- Closes the open top or bottom of a drone's hollow frame corner against spray. Below, it also centres the tank module. One part should serve all eight places, left and right.
- Datum: the arm's root point on the corner's face; x to the side, y lengthwise, both outward.
- The corner's box follows the arm, 41° from x: from 44 mm behind the datum to 62 mm ahead, 66 mm wide, with a hollow 60 mm wide.
- The side beam ends at y = −57, between x = −10 and 15. The cross beam ends at x = −46, between y = 7 and 32.
- M5 tapped holes at (0, ±44).
- The module's post has a 15.6 mm spigot at (5, 23), with a shoulder round it that carries the frame. On top, a 37 mm foot covers (0, 19).
- Shoulder load: 115 N standing, 450 N in the hardest landing.
- 32,000 a year.

A flat plate has no top or bottom, so the same blank turned over fits every corner. At 32,000 a year it pays for a compound die that cuts outline and holes in one stroke. I drew it in 2.5 mm 5052-H32, tumbled and anodised.

The outline follows the box and runs out to the beams' ends, with rounded corners. Two 5.5 mm holes take the screws. A 16 mm hole centres the spigot with 0.2 mm of play all round; on top, the foot covers it.

The weak spot is the shoulder's seat, because it lies over the hollow, 14 mm off the arm's line. It sets the sheet's thickness. Taken as a strip 60 mm wide across the 60 mm hollow, less the 16 mm hole, it bears 450 × 15.9 × 44.1 / 60 = 5,260 N mm in the hardest landing. In 1.5 mm sheet, over 16.5 mm³, that is about 320 MPa, far above the yield near 190, and would dent it. 2.5 mm gives 45.8 mm³ and about 115 MPa; standing, 115 N bends it to about 30 MPa.

Two neighbours have to suit the 2.5 mm. I ask the post's designer to set its shoulder 1 mm lower than for a 1.5 mm cover, to keep the frame's height. I ask the hood's designer to end its rim 1 mm higher over the two front corners, because it clears a 1.5 mm cover by only 1 mm and would touch this one. I will test the seat at 450 N.

CAD program (CadQuery, mm):

```python
"""Corner cover. Its origin is the brief's datum, but x runs along the arm; plan() takes x and y from the drone's middle."""

import math

import cadquery as cq

CLEAR = {3: 3.4, 4: 4.5, 5: 5.5, 6: 6.6, 8: 9.0}  # ISO 273 medium
ROOT_X = 120
ROOT_Y = 209
ARM_ANGLE = 41
SIDE_BEAM_END = 152
CORNER_BACK, CORNER_FRONT, CORNER_HALF = -44, 62, 33
COVER_T = 2.5  # below, the post's shoulder bears on it over the corner's hollow
COVER_SCREWS = (-44, 44)
MODULE_X = 125
MODULE_Y = 232


def plan(x, y, radius=0):
    """A point of the rear right corner's plan, in its arm's directions."""
    dx, dy = x - ROOT_X, y - ROOT_Y
    c, s = math.cos(math.radians(ARM_ANGLE)), math.sin(math.radians(ARM_ANGLE))
    return dx * c + dy * s, dy * c - dx * s, radius


# u, v and the radius that rounds the corner
outline = [(CORNER_FRONT, -CORNER_HALF, 2), plan(138, 181, 4), plan(138, SIDE_BEAM_END, 2), plan(104, SIDE_BEAM_END, 2), plan(104, 160.3, 4), (CORNER_BACK, CORNER_HALF, 2),
           plan(64, 244, 2), plan(104, 244, 4), plan(113, 260, 5), plan(128.4, 260, 4), (CORNER_FRONT, CORNER_HALF, 2)]

part = (
    cq.Workplane("XY")
    .polyline([p[:2] for p in outline]).close()
    .pushPoints([plan(ROOT_X, ROOT_Y + y)[:2] for y in COVER_SCREWS])
    .circle(CLEAR[5] / 2)
    .pushPoints([plan(MODULE_X, MODULE_Y)[:2]])
    .circle(8)
    .extrude(COVER_T)
)
for u, v, radius in outline:
    part = part.edges(cq.selectors.NearestToPointSelector((u, v, COVER_T / 2))).fillet(radius)

result = part
```
